- Job: the left arm of a toy robot dinosaur, bent, with a two-clawed hand. A child poses it, and it must stay there.
- Motion: 45° each way about the shoulder axis.
- Datum: shoulder axis and the outer face of the body's wall; angles from rearward, turning up; mm.
- Wall: 2 thick, with a 7.3 hole on the axis. A stop slot 3.8 wide, at 7.8 radius, runs from -17° to 123°.
- Behind the wall: a rubber ring, 7 x 1.5, squeezed to 1.17 along the axis; then a retainer with a socket 7.1 across and 1.2 deep, with a flat 0.5 in from the round. A 2.2 x 9.5 screw on the axis holds it, through a 1.6 floor.
- Load: 70 N outward at the hand for ten seconds.
- No sharp points.
- Needed: 60,000 a year.

Arm, peg and stop are one ABS moulding, so the shoulder needs only a ring, a retainer and a screw. The mould opens along the shoulder axis, and the arm is cored from the side that faces the body.

The 7 mm peg reaches 4.4 mm in from the arm. The last 1.2 mm has a flat, which turns the retainer with it and keeps the screw from working loose. A curved lug, 3.2 mm wide and 50° long, runs in the slot and leaves 90° of swing.

The hub, 20 mm across, bears on the wall. Spokes 1.6 mm thick tie the peg to its rim, with a hollow between them, so that the hub is no solid lump. Its rim is still 4 mm thick, the upper arm's walls 4.5 mm, and the rear claw and the elbow 6 mm below their pockets; there the outside will sink a little. The forearm is a hollow plate 11 mm deep with 3.5 mm walls, and the claws end bluntly.

The claws reach 67 mm from the axis. A 70 N pull there levers over the hub's edge: 70 x 77 / 10 = 540 N on the screw, or 13 MPa in its thread. The retainer's floor is worse off: round the 4.2 mm head it shears at 540 / (π x 4.2 x 1.6) = 26 MPa, about all that ABS bears. Its designer is asked to make it 3 mm thick, with a 2.2 x 13 screw, which brings that to 14 MPa; the hole in the peg is deep enough for it. That has to be tested, together with the body's wall round the hole and the slot.

The same pull bends and twists the upper arm. Seen from just beyond the hub, the claws' tips lie 45 mm further along it and 36 mm to one side. An upper arm 9 mm wide and 6.7 mm deep, less a pocket, has a section modulus of about 57 mm³: 70 x 45 / 57 = 55 MPa in bending alone, where ABS yields at about 43. So it is 14 mm wide and 9.6 mm deep, with 4.5 mm walls round the pocket. That makes 145 mm³ and 22 MPa in bending, with 17 MPa of shear from the twist: √(22² + 3 x 17²) = 37 MPa together. More depth would bury the hub's raised middle.

The forearm is twisted too, by 70 x 30 = 2100 N mm where it leaves the elbow, 13 mm wide. As a shell that is open toward the body, it would see about 51 MPa of shear there with 2 mm walls. With 3.5 mm it sees 18 MPa, and 12 MPa in bending: about 33 MPa together. The upper arm's walls run on through the elbow to the forearm's far wall, so that its near wall doesn't bear them alone.

CAD program (build123d, mm):

```python
"""Arm left. The nose points to -x, z is up, and the arm stands out toward -y.
The shoulder axis runs along y through x = -43, z = 106; the outer face of the body's wall lies at y = -34.
The arm is drawn 8 degrees above the middle of its swing."""

import functools
import math
from itertools import accumulate
from build123d import *

WALL = 2  # the body's wall, through which peg and stop lug reach
DRAFT, PIN_DRAFT = 1.5, 0.7  # degrees: outer walls; bosses, ribs and cores
THIN = 1.6  # the hub's spokes
FAR = 70  # half the length of the cut under the rear claw
SCREW_D = 2.2
PILOT_D = 1.8
STOP_SPAN = 50
KEY_L, KEY_FLAT = 1.2, 0.5  # the peg's flatted end, which carries the retainer round so that the screw stays tight
RING_SQUEEZED = 1.17
SHOULDER = (-43, 106)
FAIRING_W = 34
ARM_W = FAIRING_W + 0.05
ARM_PEG_D = 7
ARM_STOP, ARM_STOP_AT = (7.8, 3.2), 45  # the lug's radius and width, its angle
ARM_PEG_END = FAIRING_W - WALL - RING_SQUEEZED - KEY_L
HUB = [(10, 0), (9.9, 3), (9.2, 3.6), (8.2, 3.6), (8, 6.4), (7.4, 7), (6.9, 7), (6.7, 9.2), (5.9, 10), (1.7, 10), (1.4, 9.3), (0, 9.3)]
UPPER_ARM, UPPER_ARM_H = [(-49.9, 108.8, 1), (-39.5, 99.5, 1), (-57.6, 79.3, 1), (-67.7, 89.5, 1)], 9.6  # 14 wide; 70 N at the claws' tips gives 37 MPa in it
ARM_LEDGE, ARM_LEDGE_H = [(-51.2, 110, 1), (-47, 105.5, 1), (-61.5, 92, 1), (-65.7, 96, 1)], 3
FOREARM = [(-56, 80.7, 1.5, 1.5), (-80, 92, 0.6, 1), (-93.5, 114.5, 0.6, 1), (-86, 118.3, 0, 5), (-74, 116, 0, 5.5), (-62.5, 102, 0, 4.5)]
FOREARM_H, FOREARM_WALL = 11, 3.5  # the wall bears the twist from the claws
PALM, PALM_H = [(-88, 112, 1), (-94.5, 114.8, 0.8), (-100, 108), (-99.3, 97.3, 1), (-92, 99), (-86.5, 98.8, 1), (-81, 102, 1)], 5
FINGERS = [[(-95.4, 114.3, -92, 107, 5.2, 2.4, -0.12), (-102, 109, -94, 103, 6.2, 2.3, 0), (-106.2, 101.5, -98, 98, 5.4, 2.2, 0), (-107.9, 94.5, -102.3, 93.2, 4, 2.1, 0), (-108, 90.3, -105, 90, 2.4, 2, 0)],
           [(-91.5, 113, -85, 107, 8, 3, 0), (-98.5, 107.5, -85.2, 101.5, 9.2, 2.9, 0), (-98.2, 98.5, -87.3, 97.5, 9, 2.7, 0), (-95.2, 91, -87.5, 91.5, 7.9, 2.6, 0), (-92, 85.3, -88.2, 86, 6.4, 2.5, 0)]]
FINGER_LIFT = [(96, 0), (93, 3), (83, 4.6)]  # the rear claw curves outward: z, and how far its inner face stands off there
ARM_POCKETS = [([(-88.2, 102), (-88, 105), (-90.4, 109), (-95.8, 105.8), (-95.6, 98), (-90, 98)], 5.5), ([(-51.7, 100), (-48, 96.7), (-57.8, 85.7), (-61.6, 89.1)], 5)]
SIDE = Plane.XZ  # u along x, v along z, height toward the left


def slope(degrees):
    return math.tan(math.radians(degrees))


def curve(loop, closed=False):
    """A smooth line inside a polygon of (point, r): r rounds that corner tightly, 0 as widely as it can."""
    poles = []
    for k, (p, r) in enumerate(loop):
        legs = [loop[k - 1][0] - p, loop[(k + 1) % len(loop)][0] - p]
        before, after = (p + leg * min(2 * r / leg.length, 0.45) for leg in legs)
        poles += [before, p, after] if r else [p]
    if closed:
        poles = [(poles[0] + poles[-1]) / 2, *poles, (poles[0] + poles[-1]) / 2]
    return Edge.make_bspline(poles, [0, 0, *range(len(poles) - 1), len(poles) - 2, len(poles) - 2], 2)


def facing(loop):
    return sum(((a[0] - loop[0][0]).cross(b[0] - loop[0][0]) for a, b in zip(loop, loop[1:])), Vector()).normalized()


def inward(loop, closed):
    """For each corner of a flat polygon, the move that takes its sides in by 1."""
    normal, points = facing(loop), [p for p, _ in loop]
    sides = [normal.cross((b - a).normalized()) for a, b in zip(points, points[1:] + points[:1])]
    moves = [(a + b) / max(1 + a.dot(b), 0.05) for a, b in zip(sides[-1:] + sides, sides)]
    if not closed:
        chord = (points[-1] - points[0]).normalized()
        moves[0], moves[-1] = chord / chord.dot(sides[0]), chord / chord.dot(sides[-2])
    return moves


def ring(outline, height, inset=0.0, at=SIDE):
    """An outline of (u, v) or (u, v, r) at that height, drawn in by inset."""
    loop = [(at.from_local_coords((p[0], p[1], height)), p[2] if len(p) > 2 else 0) for p in outline]
    return [(p + move * inset, r) for (p, r), move in zip(loop, inward(loop, True))]


def sewn(faces):
    solid = Solid(Shell(faces))
    return solid if solid.volume > 0 else Solid(Shell([-face for face in faces]))  # it was inside out


def sheet(edges):
    return Face.make_surface_from_curves(*edges) if len(edges) == 2 else Shell.make_loft([Wire([e]) for e in edges]).face()


def stack(*bands):
    """A solid through closed loops: smooth within a band, creased between bands, flat at both ends."""
    bands = [[curve(loop, True) for loop in band] for band in bands]
    return sewn([*map(sheet, bands), Face(Wire([bands[0][0]])), Face(Wire([bands[-1][-1]]))])


def slab(outline, base, top, edge=0.0, wall=0.0, draft=DRAFT, at=SIDE):
    """An outline raised from base to top, with draft and a rounded edge. With wall: the room inside it."""
    way = math.copysign(1, top - base)
    top, edge = top - way * wall, max(edge - wall, 0.4) if edge else 0
    level = lambda down, more: ring(outline, top - way * down, wall + (abs(top - base) - down) * slope(draft) + more, at)
    side = [ring(outline, base, wall, at), level(edge, 0)]
    return stack(side, [side[1], level(0.3 * edge, 0.3 * edge), level(0, edge)]) if edge else stack(side)


def through(rows):
    """A row as a function of 0 to 1, on curves that pass through the given rows and never overshoot them."""
    steps = [math.dist(a, b) for a, b in zip(rows, rows[1:])]
    rates = [[(v - u) / h for u, v in zip(a, b)] for a, b, h in zip(rows, rows[1:], steps)]
    slopes = [rates[0], *([2 * p * q / (p + q) if p * q > 0 else 0 for p, q in zip(a, b)] for a, b in zip(rates, rates[1:])), rates[-1]]
    starts = [0, *accumulate(steps)]

    def row(share):
        k = sum(start <= share * starts[-1] for start in starts[1:-1])
        t, h = (share * starts[-1] - starts[k]) / steps[k], steps[k]
        return [(1 + 2 * t) * (1 - t) ** 2 * a + t * (1 - t) ** 2 * h * p + t * t * (3 - 2 * t) * b + t * t * (t - 1) * h * q
                for a, b, p, q in zip(rows[k], rows[k + 1], slopes[k], slopes[k + 1])]
    return row


def stations(count, first=0.0, last=1.0):
    """Where a loft takes its sections: evenly, and closer at both ends, which keeps them from rippling."""
    fine = [0, 0.25, 0.5]
    return [first + (last - first) * s / count for s in (*fine, *range(1, count), *(count - s for s in fine[::-1]))]


def hull(rows, section, wall=0.0, ends=(0, 0), count=20):
    """A body lofted through arches, section(*row), and shut across their feet, which lie on one plane. wall moves its skin in (below 0: out).
    ends: the radius of each end's edge, or None where the room inside runs out through that end."""
    row, tiny = through(rows), 0.002

    def cut_at(share):
        loop, a, b = (section(*row(share + d)) for d in (0, -tiny, tiny))
        normal = facing(loop)
        rises = [abs((q[0] - p[0]).dot(normal)) for p, q in zip(a, b)]
        runs = [(q[0] - p[0]) / rise for p, q, rise in zip(a, b, rises)]
        moved = [(p + move * wall * math.hypot(1, 1.8 * math.tanh(run.dot(move.normalized()) / 1.8)), r) for (p, r), move, run in zip(loop, inward(loop, False), runs)]
        return moved, runs, sum(rises) / len(rises) / (2 * tiny)

    edges = [max(radius - wall, 0.4) if radius else 0 for radius in ends]
    past = [bool(wall) * 1 if radius is None else radius - wall - edge for radius, edge in zip(ends, edges)]
    span = -past[0] / cut_at(0)[2], 1 + past[1] / cut_at(1)[2]
    bands = [[cut_at(share)[0] for share in stations(count, *span)]]
    for share, way, edge in zip(span, (-1, 1), edges):
        if edge:
            last, runs, _ = cut_at(share)
            ahead = [[(p + run * way * edge * f, r) for (p, r), run in zip(last, runs)] for f in (0.7, 1)]
            nose = [[(p + ((loop[0][0] + loop[-1][0]) / 2 - p).normalized() * edge * f, r) for p, r in loop] for loop, f in zip(ahead, (0.3, 1))]
            bands = [[*nose[::-1], last], *bands] if way < 0 else [*bands, [last, *nose]]
    skins = [sheet([curve(loop) for loop in band]) for band in bands]
    rails = [[min(skin.edges(), key=lambda e: min((e @ 0 - band[a][side][0]).length + (e @ 1 - band[b][side][0]).length for a, b in ((0, -1), (-1, 0)))) for side in (0, -1)]
             for skin, band in zip(skins, bands)]
    mouths = [bands[0][0], bands[-1][-1]]
    chords = [Edge.make_line(loop[0][0], loop[-1][0]) for loop in mouths]
    floor = Face(Wire([*chords, *sum(rails, [])]))
    return sewn([*skins, floor, *(Face(Wire([curve(loop), chord])) for loop, chord in zip(mouths, chords))])


def oval(x0, z0, x1, z1, w, full, sweep=0.0):
    """Half an oval from a claw's front edge (x0, z0) round its outer side to its rear edge (x1, z1). full: 2 an ellipse, more is squarer. sweep: how far its plane leans along x with w."""
    middle, half = Vector(x0 + x1, 0, z0 + z1) / 2, Vector(x1 - x0, 0, z1 - z0) / 2
    first, second = (f ** (2 / full) for f in (slope(15), math.sqrt(3) - 1))
    lean = w * first * slope(2 * DRAFT) / half.length
    quarter = [(1, 0), (1 - lean, first), (second, second), (first, 1)]
    return [(middle + half * t + Vector(sweep, -1, 0) * w * s, 0) for t, s in [*((-t, s) for t, s in quarter), *quarter[::-1]]]


def turned(profile, at=SIDE, centre=(0, 0)):
    """A round body from (radius, height) points, standing on that plane."""
    origin = at.from_local_coords((*centre, 0))
    return Solid.revolve(Face(Wire.make_polygon([origin + at.y_dir * r + at.z_dir * h for r, h in profile])), 360, Axis(origin, at.z_dir))


def block(outline, base, top, draft=PIN_DRAFT, at=SIDE):
    """A sharp-cornered outline at base; it grows toward top by the draft (below 0: it shrinks)."""
    loops = [[p for p, _ in ring(outline, h, -abs(h - base) * slope(draft), at)] for h in (base, top)]
    sides = [[loops[0][k - 1], loops[0][k], loops[1][k], loops[1][k - 1]] for k in range(len(outline))]
    return sewn([Face(Wire.make_polygon(points)) for points in (*loops, *sides)])


def box(u0, u1, v0, v1):
    return [(u0, v0), (u1, v0), (u1, v1), (u0, v1)]


def polar(centre, r, degrees):
    return centre[0] + r * math.cos(math.radians(degrees)), centre[1] + r * math.sin(math.radians(degrees))


def pilot(at, base, length, plane=SIDE, shank=1):
    """The cored hole for a tapping screw, with its lead-in."""
    way = math.copysign(1, length)
    return turned([(0, base - way * shank), (SCREW_D / 2, base - way * shank), (SCREW_D / 2, base), (PILOT_D / 2, base + way * 0.3), (PILOT_D / 2 - abs(length) * slope(0.6), base + length), (0, base + length)], plane, at)


def sector(centre, r, wide, first, last, base, top, draft):
    """Part of a flat ring, from one angle to the other; it widens toward top by the draft (below 0: it narrows)."""
    corners = [SIDE.from_local_coords((*polar(centre, r + way * (wide / 2 + abs(h - base) * slope(draft)), first), h)) for way, h in ((-1, base), (1, base), (1, top), (-1, top))]
    return Solid.revolve(Face(Wire.make_polygon(corners)), last - first, Axis(SIDE.from_local_coords((*centre, 0)), SIDE.z_dir))


def stop_lug(centre, r, wide, at, base, top):
    return sector(centre, r, wide, at - STOP_SPAN / 2, at + STOP_SPAN / 2, base, top, -PIN_DRAFT)


def past_flat(centre, r, base, top, at=SIDE):
    """What lies beyond the flat that is above a round of radius r."""
    return block(box(centre[0] - r, centre[0] + r, centre[1] + r - KEY_FLAT, centre[1] + r + 1), base, top, 0, at)


def forearm(wall=0.0):
    """A plate whose edge is rounded by another radius at each corner; with wall, the room inside it."""
    base, top = ARM_W - 0.5 * bool(wall), ARM_W + FOREARM_H - wall
    foot, edges = ring([corner[:3] for corner in FOREARM], base, wall), [max(corner[3] - wall, 0.4) for corner in FOREARM]

    def level(down, more):
        rises = [top - base - down * edge for edge in edges]
        return [(p + move * (rise * slope(2 * DRAFT) + more * edge) + SIDE.z_dir * rise, r) for (p, r), move, edge, rise in zip(foot, inward(foot, True), edges, rises)]
    return stack([foot, level(1, 0)], [level(1, 0), level(0.3, 0.3), level(0, 1)])


@functools.cache
def make_arm_left():
    r, end, (x, z) = ARM_PEG_D / 2, ARM_PEG_END, SHOULDER
    spokes = [block(box(x - u, x + u, z - v, z + v), ARM_W + 1, ARM_W + 8) for u, v in ((7, THIN / 2), (THIN / 2, 7))]  # tie the peg to the hub's rim
    front, rear = (Pos(0, -ARM_W, 0) * hull(rows, oval, ends=(0, 1), count=8) for rows in FINGERS)
    stand_off = [(-ARM_W - w, high) for high, w in FINGER_LIFT]
    lift = block([*stand_off, *((1 - ARM_W, stand_off[k][1]) for k in (-1, 0))], -2 * FAR, 0, 0, Plane.YZ)
    with BuildPart() as arm:
        add([forearm(), slab(PALM, ARM_W, ARM_W + PALM_H, 1.5)])
        add(slab(UPPER_ARM, ARM_W, ARM_W + UPPER_ARM_H, 0.6, draft=3))
        add(slab(ARM_LEDGE, ARM_W, ARM_W + ARM_LEDGE_H, 0.5, draft=3))
        add([front, rear - lift])
        add(turned([(0, ARM_W), *((r, ARM_W + h) for r, h in HUB)], SIDE, SHOULDER))
        add(forearm(FOREARM_WALL).cut(block(UPPER_ARM, ARM_W - 1, ARM_W + FOREARM_H)), mode=Mode.SUBTRACT)  # the upper arm runs on through the elbow
        add([block(outline, ARM_W - 1, ARM_W + high, -DRAFT) for outline, high in ARM_POCKETS], mode=Mode.SUBTRACT)
        add(turned([(r, ARM_W - 1), (5.9, ARM_W - 1), (5.2, ARM_W + 7), (r + 0.2, ARM_W + 7), (r, ARM_W)], SIDE, SHOULDER).cut(*spokes), mode=Mode.SUBTRACT)
        add(turned([(0, ARM_W), (r + 0.05, ARM_W), (r, end + 0.3), (r - 0.3, end), (0, end)], SIDE, SHOULDER))
        add(stop_lug(SHOULDER, *ARM_STOP, ARM_STOP_AT, ARM_W, ARM_W - WALL))
        add([pilot(SHOULDER, end, 11), past_flat(SHOULDER, r, end - 1, end + KEY_L + 0.1)], mode=Mode.SUBTRACT)
    return arm.part


result = make_arm_left()
```
